This is the dark pad on the front of a toy robot's left knee, trim that children will try to pull off, so it must hold against 90 N. It lies on a flat of the thigh that runs from 16.6 mm ahead of the knee's axis and 2.7 below it to 19.2 ahead and 28.2 above. The thigh is a shell of two halves with 1.8 mm walls, and their joint leans 8.7 degrees inward towards the top. In that joint the flat has a slot 2.8 mm wide, from 13.1 to 21.3 mm above the axis measured up the joint, open to the hollow behind while the halves are apart. No fixing may be visible; plan for 60,000 pieces a year.

A slot that opens with the thigh's halves allows a fixing without screw or glue: a T-shaped tab is laid in and caught when they close. Pad and tab are one ABS injection moulding, parted on the same leaning plane as the thigh and gated at the tab's hidden end. The mould opens along the knee's axis, and the pad's sides are drafted for that. End walls of the tab's neck and T that stand square to the leaning plane would catch by 1.3 x tan 8.7° = 0.2 mm, so the upper ones are cut back by 0.25 mm at the tab's outer face and the lower ones by as much at its inner face, tapering to nothing at the parting. The T's back and the fronts of its lips follow the slope of the flat and would catch by 0.02 mm; they are cut back by 0.05 mm in the same way, the back at the outer face and the fronts at the inner. All this is taken off the tab, so it still fits the slot.

The pad is about 28 mm high, 20 wide and nearly 4 thick, with bevelled edges that give fingers little to grip. The tab's neck is 8 x 2.6 mm, less its cut-back ends, and sees 90/20.5 = 4.4 MPa.

Behind the wall the T reaches 2.5 mm further at each end and is 1.85 mm thick at the parting, 1.8 at the tab's faces. Its two lips are the weak place. Shear is about 9 MPa, but if each takes its 45 N spread over its length, bending at the root comes to about 41 MPa, close to the yield of ABS. A pull at one edge loads them more, so a pull test has to decide.

The part in CadQuery (millimetres):

```python
"""Left knee pad, about the knee's axis, which is z: x to the rear, y up, z outward."""

import math
import cadquery as cq

OUTER = 1
INNER = -1
DRAFT = 3

THIGH_SPLAY = 8.7  # degrees by which the parting leans inward
# A row is (place along it, near edge, far edge, depth from the parting).
PAD_ROWS = ((0.3, -19.5, -16.9, 8.7), (1.6, -20.8, -17, 9.9), (25.8, -22.9, -19.1, 8.7), (27.3, -22.5, -19.2, 8.1), (28, -21.6, -19.3, 6.9))
PAD_CUT = (0.9, 0.26, 0.4, 0.06)  # share of half the width and of the depth that each corner facet takes
PAD_SOFT = 0.2  # share of each facet that is rounded off
PAD_CROWN = 0.01
PAD_FLAT = 0.33  # share of the crown that is level
PAD_SKIRT = 1.2462  # reach of each half past the parting, before it is trimmed
PAD_TAB, PAD_TAB_T = (13, 21), 2.6
PAD_TAB_DRAFT = 2  # degrees


def tan(degrees):
    return math.tan(math.radians(degrees))


def faceted(rings):
    sides = [[low[k - 1], low[k], high[k], high[k - 1]] for low, high in zip(rings, rings[1:]) for k in range(len(low))]
    faces = [cq.Face.makeFromWires(cq.Wire.makePolygon(f, close=True)) for f in (rings[0], rings[-1], *sides)]
    return cq.Solid.makeSolid(cq.Shell.makeShell(faces))


def tab_outline(z):
    """The tab's outline at a distance from the parting. Square walls would catch in the mould, which opens along the knee's axis:
    outward the upper walls and the back are cut back, inward the lower walls and the lips' fronts."""
    ends, faces = abs(z) * tan(THIGH_SPLAY + PAD_TAB_DRAFT), abs(z) * tan(PAD_TAB_DRAFT)
    (low, high), front, back = PAD_TAB, 2.15, 4
    if z > 0:
        high, back = high - ends, back - faces
    else:
        low, front = low + ends, front + faces
    return [(-1, low), (front, low), (front, low - 2.5), (back, low - 2.5), (back, high + 2.5), (front, high + 2.5), (front, high), (-1, high)]


def softened(points, soft):
    """A curve along a row of corners, each rounded off."""
    poles = [points[0]]
    for before, corner, after in zip(points, points[1:], points[2:]):
        poles += [corner + (before - corner) * soft, corner, corner + (after - corner) * soft]
    poles.append(points[-1])
    # the points and end tangents of the uniform cubic B-spline over these poles
    through = [
        poles[0],
        (poles[1] * 3 + poles[2] * 7 + poles[3] * 2) * (1 / 12),
        *((a + b * 4 + c) * (1 / 6) for a, b, c in zip(poles[2:-2], poles[3:-2], poles[4:-2])),
        (poles[-4] * 2 + poles[-3] * 7 + poles[-2] * 3) * (1 / 12),
        poles[-1],
    ]
    tangents = [(poles[1] - poles[0]) * 3, (poles[-1] - poles[-2]) * 3]
    return cq.Edge.makeSpline(through, tangents=tangents, parameters=list(range(len(through))), scale=False)


def body(side):
    """The pad lofted on one side of the parting, drafted all round and trimmed at the parting."""
    lean = tan(DRAFT)
    first, last = PAD_ROWS[0][0], PAD_ROWS[-1][0]
    a_wide, a_deep, b_wide, b_deep = PAD_CUT
    sections = []
    for at, a, b, deep in PAD_ROWS:
        edge = deep * (1 - PAD_CROWN)
        start, end = a + (b - a) / 2 * a_wide, b - (b - a) / 2 * b_wide
        crown = [(start + (end - start) * t, deep) for t in ((1 - PAD_FLAT) / 2, (1 + PAD_FLAT) / 2)]
        corners = [(a - PAD_SKIRT * lean, -PAD_SKIRT), (a + lean * edge * (1 - a_deep), edge * (1 - a_deep)), (start, edge), *crown,
                   (end, edge), (b - lean * edge * (1 - b_deep), edge * (1 - b_deep)), (b + PAD_SKIRT * lean, -PAD_SKIRT)]
        tip = lean * (first + last - 2 * at) / (last - first)
        placed = [(u, at + v * tip, v) for u, v in corners]
        points = [cq.Vector(x, y, side * v - y * tan(THIGH_SPLAY)) for x, y, v in placed]
        sections.append(cq.Wire.assembleEdges([softened(points, PAD_SOFT), cq.Edge.makeLine(points[-1], points[0])]))
    room = cq.Workplane(parting()).rect(100, 100).extrude(side * 50)
    return cq.Workplane(obj=cq.Solid.makeLoft(sections, True)).intersect(room)


def parting():
    return cq.Plane(origin=(0, 0, 0), xDir=(1, 0, 0), normal=(0, tan(THIGH_SPLAY), 1))


def pad_seat():
    """The frame of the knee pad's back on the thigh's parting."""
    (y0, _, x0, _), *_, (y1, _, x1, _) = PAD_ROWS
    return (cq.Location((0, 0, 0), (1, 0, 0), -THIGH_SPLAY)
            * cq.Location((x0, y0, 0))
            * cq.Location((0, 0, 0), (0, 0, 1), math.degrees(math.atan2(x0 - x1, y1 - y0))))


def make_left_knee_pad():
    """Its T-shaped tab is caught between the thigh's halves."""
    half = PAD_TAB_T / 2
    tab = faceted([[cq.Vector(*p, z) for p in tab_outline(z)] for z in (-half, 0, half)]).moved(pad_seat())
    return body(OUTER).union(body(INNER)).union(cq.Workplane(obj=tab))


result = make_left_knee_pad()
```
